Two motors hang side by side in a ring launcher and turn one wheel each. This part carries both. Datum: the first motor's axis; u toward the second motor, v toward the frame rail.

- Motors at (0, 0) and (130, 0): 63.5 mm across, 110 mm long, 1.27 kg, 19.05 mm pilot, two 10-32 threads 50.8 mm apart on a line at 60 degrees to u. Their faces lie 5 mm above the lower of two fixed plates.
- The fixed plates are 25.4 mm apart, and three no. 10 bolts join them at (-44, 47), (65, 42) and (174, 47).
- The rail's face is at v = 63.4.
- The passing foam ring swells to v = -39 and must not be touched.
- Collision load: 170 N on each motor at mid-length, in any direction.
- Yearly need: 800.

The motors can be held from one side only, since the ring passes on the other. The plate is therefore a short bracket, clamped by the three bolts on spacers between the fixed plates.

The worst knock acts at the motors' mid-length, 55 mm below their faces and 47 mm from the bolt row, and square to the line between the two: 2 × 170 N × √(55² + 47²) mm = 24.6 N m. At the bolt row the section is 234 mm long, less three holes. In 3 mm sheet that gives about 75 MPa on average, against roughly 190 MPa yield for 5052-H32.

The free edge lies at v = -32, just beyond the motors' rims and 7 mm clear of the ring. Its two corners have a 45 mm radius, so there is no point for foam to catch on. Toward the rail 1.4 mm is left.

The part is flat, so at 800 a year it is laser-cut and tumbled. The pilot holes are 19.3 mm, 0.25 mm over the motors' pilots.

The model, in CadQuery:

```python
"""Motor plate. The first motor's axis is at x = 481, y = 143; x runs along u, y along v, and the motors bear on z = 0."""

import math
import cadquery as cq

IN = 25.4
SHEET = 3
HOLE_10 = 5.1
MOTOR_PILOT = 0.75 * IN
MOTOR_SCREW_R = IN
PANEL_R = 6
SHOOTER_S = (481, 611)
SHOOTER_T = 143
MOTOR_PLATE_S = (429, 663)
MOTOR_PLATE_T = (111, 205)
MOTOR_PLATE_R = 45
PLATE_SPACERS_AT = [(437, 190), (546, 185), (655, 190)]
SHOOTER_MOTOR_TURN = 60


def polar(r, degrees):
    return r * math.cos(math.radians(degrees)), r * math.sin(math.radians(degrees))


SHOOTER_SCREWS_AT = [(s + ds, SHOOTER_T + dt) for s in SHOOTER_S for ds, dt in (polar(MOTOR_SCREW_R, SHOOTER_MOTOR_TURN), polar(-MOTOR_SCREW_R, SHOOTER_MOTOR_TURN))]


def make_motor_plate():
    (low, high), (inner, outer) = MOTOR_PLATE_S, MOTOR_PLATE_T
    return (
        cq.Workplane("XY", origin=(low, inner, 0))
        .box(high - low, outer - inner, SHEET, centered=False)
        .edges("|Z and <Y").fillet(MOTOR_PLATE_R)
        .edges("|Z and >Y").fillet(PANEL_R)
        .faces(">Z").workplane(origin=(0, 0, 0))
        .pushPoints([(s, SHOOTER_T) for s in SHOOTER_S])
        .hole(MOTOR_PILOT + 0.25)
        .pushPoints(SHOOTER_SCREWS_AT + PLATE_SPACERS_AT)
        .hole(HOLE_10)
    )


result = make_motor_plate()
```
